This part carries a rover's computer and is also what people lift the 17 kg rover by. It stands on two rails with outer faces 558 mm apart. Take two M5 studs as datum, one on each rail's outside, 62 mm above the floor; two M5 threads lie 256 mm behind them at the same height. The rear wheels, 100 mm in diameter, turn 5 mm outside the rails, with axles 195 mm behind the studs and 50 above the floor. Wiring reaches 140 mm above the floor. The computer case, 224 x 332 mm, needs four M4 fixings at 150 x 358 mm, centred 138 mm behind the studs, and must start below 210 mm. Four M4 screw heads, 7.6 mm across, stand 2.2 mm below the pads it rests on, at 150 x 312 mm about the same centre. A stop button 32 mm deep, three smaller controls and a cable passage go beside or behind it. It must come off with hand tools and bear 115 N sideways. Five a year.

I fold the whole deck from one 3 mm sheet of 5052-H32, so no joint lies between the hand and the feet.

- The top is at 180 mm, clear of the wiring. The stop button reaches 32 mm down from it, to 148.
- The legs stand 0.3 mm outside the rails. They arch over the rear wheels, and the rear feet come down behind them, where the screw heads clear the tyres.
- The front feet are forks, open forward from 5.5 to about 7 mm. They slide about 10 mm onto the studs, and the closed holes behind lock them. Lifting therefore can't pull the forks off their studs.
- Lips 22 mm deep stiffen the front and rear edges.
- Six windows of 78 x 88 mm under the case save about 0.3 kg. Round holes lighten the wings and legs.

The open corners where lips and legs meet are where I expect a sideways push to bend the sheet first. That needs a test.

The part in CadQuery (millimetres):

```python
"""Deck. Its origin is the middle of the top's underside, with x forward, y left and z up; the studs lie at x = 157, z = -115.

DECK_X, CASE_X and FOOT_X are measured from the rover's middle, 10 behind the studs, and DECK_Z and FOOT_Z from the floor.
"""

import math

import cadquery as cq

SIDES = (1, -1)  # left, right
X, Y, Z = cq.Vector(1, 0, 0), cq.Vector(0, 1, 0), cq.Vector(0, 0, 1)
CLEAR = {2: 2.4, 3: 3.4, 4: 4.5, 5: 5.5}  # clearance holes, ISO 273 medium
CLINCH_HOLE = {3: 4.2, 4: 5.4}
RAIL_W = 25
RAIL_IN = 254
RAIL_OUT = RAIL_IN + RAIL_W
DECK_T, DECK_L, DECK_X, DECK_Z, DECK_LIP = 3, 224, -147, 177, 22
DECK_IN = RAIL_OUT + 0.3
DECK_FLAT = (DECK_L / 2 - 2 * DECK_T, DECK_IN - DECK_T)
FOOT_Z = 62
FOOT_X = (10, -246)
LEG_CORNER = 6
FORK_NECK, FORK_L, FORK_MOUTH = 6, 18, 10  # the front feet slide forward onto their studs and the rear screws lock them, so the deck bears the rover's weight
LEG_OUTLINE = [(-DECK_FLAT[0], -DECK_T), (-112, -7), (-112, -127), (-89, -127), (-89, -100), (-78, -57), (-59, -23), (36, -23), (158, -132), (171, -123), (112, -14), (112, -7), (DECK_FLAT[0], -DECK_T)]
LEG_HOLES = [(95, -32, 30), (113, -60, 28), (131, -82, 20), (146, -98, 12), (67, -26, 18), (79, -13, 9), (-97, -19, 15), (-82, -13, 9), (-75, -26, 12), (-67, -12, 8),
             *[(-53 + 15 * k, -13.5, 11) for k in range(8)]]  # the top row stands clear of the bend
LEG_SLOT = (-93, -55, 48, 16, 78)  # x, z, length, width, tilt
LIP_HOLE_D, LIP_HOLE_Z, LIP_HOLE_STEP, LIP_HOLES = 8, -12, 20, 27
WING_FRONT = [(-1, 257, 28), (1, 199, 18), (0, 172, 20), (9, 224, 18), (39, 232, 32), (30, 190, 24), (35, 263, 16), (66, 259, 22), (83, 231, 36), (60, 201, 30), (93, 264, 14), (54, 170, 18)]
WING_REAR = [(-41, 238, 36), (-65, 208, 25), (-26, 186, 27), (-86, 234, 30), (-67, 260, 22), (-16, 214, 16), (-94, 263, 14)]
DECK_WINDOW, DECK_WINDOW_STEP = (78, 88, 12), (88, 98)  # six, under the case
GROMMET_AT, GROMMET_HOLE = (-89, -186), 22
STOP_AT, MAIN_AT, RESET_AT, CHARGE_AT = (-43, 240), (-85, 240), (-35, 200), (-80, 200)
STOP_HOLE, MAIN_HOLE, RESET_HOLE, JACK_HOLE = 16.2, (19.2, 12.9), 10.2, 8.2
PAD_OUT = 23
CASE_X = -128
PAD_X, PAD_Y, HEAD_HOLE = 75, 156, 9  # where the case's pads are screwed to it, from the case's middle, and the deck's holes for those screws' heads
CASE_MOUNTS, CASE_FEET = [[(e * PAD_X, s * y) for e in SIDES for s in SIDES] for y in (PAD_Y, PAD_Y + PAD_OUT)]


def fold(centre, first, second, length, t):
    """A right-angled bend of inside radius t, from one direction round to the other."""
    c = math.sqrt(0.5)
    return (
        cq.Workplane(cq.Plane(centre, first, first.cross(second)))
        .workplane(offset=-length / 2)
        .moveTo(t, 0)
        .lineTo(2 * t, 0)
        .threePointArc((2 * t * c, 2 * t * c), (0, 2 * t))
        .lineTo(0, t)
        .threePointArc((t * c, t * c), (t, 0))
        .close()
        .extrude(length)
    )


def pierce(body, table):
    for u, v, d in table:
        body = body.moveTo(u, v).circle(d / 2)
    return body.cutThruAll()


t, (flat_x, flat_y) = DECK_T, DECK_FLAT
windows = (
    cq.Workplane("XY")
    .rarray(*DECK_WINDOW_STEP, 2, 3)
    .rect(*DECK_WINDOW[:2])
    .extrude(t)
    .edges("|Z")
    .fillet(DECK_WINDOW[2])
)
deck = cq.Workplane("XY").rect(2 * flat_x, 2 * flat_y).extrude(t)
deck = pierce(deck, [(x, s * y, d) for x, y, d in WING_FRONT for s in SIDES] + [(x, -y, d) for x, y, d in WING_REAR])
deck = pierce(deck, [(*GROMMET_AT, GROMMET_HOLE), (*STOP_AT, STOP_HOLE), (*RESET_AT, RESET_HOLE), (*CHARGE_AT, JACK_HOLE)])
deck = pierce(deck, [(CASE_X - DECK_X + x, y, d) for row, d in ((CASE_MOUNTS, HEAD_HOLE), (CASE_FEET, CLINCH_HOLE[4])) for x, y in row])
deck = deck.moveTo(*MAIN_AT).rect(*MAIN_HOLE).cutThruAll().cut(windows)

for s in SIDES:
    leg = (
        cq.Workplane("XZ", origin=(0, s * (DECK_IN + t), 0))
        .polyline(LEG_OUTLINE)
        .close()
        .extrude(s * t)
        .edges("|Y")
        .filter(lambda e: e.Center().z < -DECK_LIP)
        .fillet(LEG_CORNER)
    )
    leg = pierce(leg, LEG_HOLES + [(x - DECK_X, FOOT_Z - DECK_Z, CLEAR[5]) for x in FOOT_X])
    leg = (
        leg.moveTo(*LEG_SLOT[:2])
        .slot2D(*LEG_SLOT[2:])
        .cutThruAll()
        .center(FOOT_X[0] - DECK_X, FOOT_Z - DECK_Z)
        .polyline([(x, e * w / 2) for e in SIDES for w, x in ((CLEAR[5], 0), (CLEAR[5], FORK_NECK), (FORK_MOUTH, FORK_L))[::-e]])
        .close()
        .cutThruAll()
    )
    lip = (
        cq.Workplane("YZ", origin=(s * DECK_L / 2, 0, 0))
        .moveTo(0, -DECK_LIP / 2)
        .rect(2 * flat_y, DECK_LIP - 2 * t)
        .extrude(-s * t)
    )
    lip = pierce(lip, [((k - LIP_HOLES // 2) * LIP_HOLE_STEP, LIP_HOLE_Z, LIP_HOLE_D) for k in range(LIP_HOLES)])
    deck = (
        deck.union(fold((0, s * flat_y, -t), Z, Y * s, 2 * flat_x, t))
        .union(leg)
        .union(fold((s * flat_x, 0, -t), Z, X * s, 2 * flat_y, t))
        .union(lip)
    )

result = deck
```
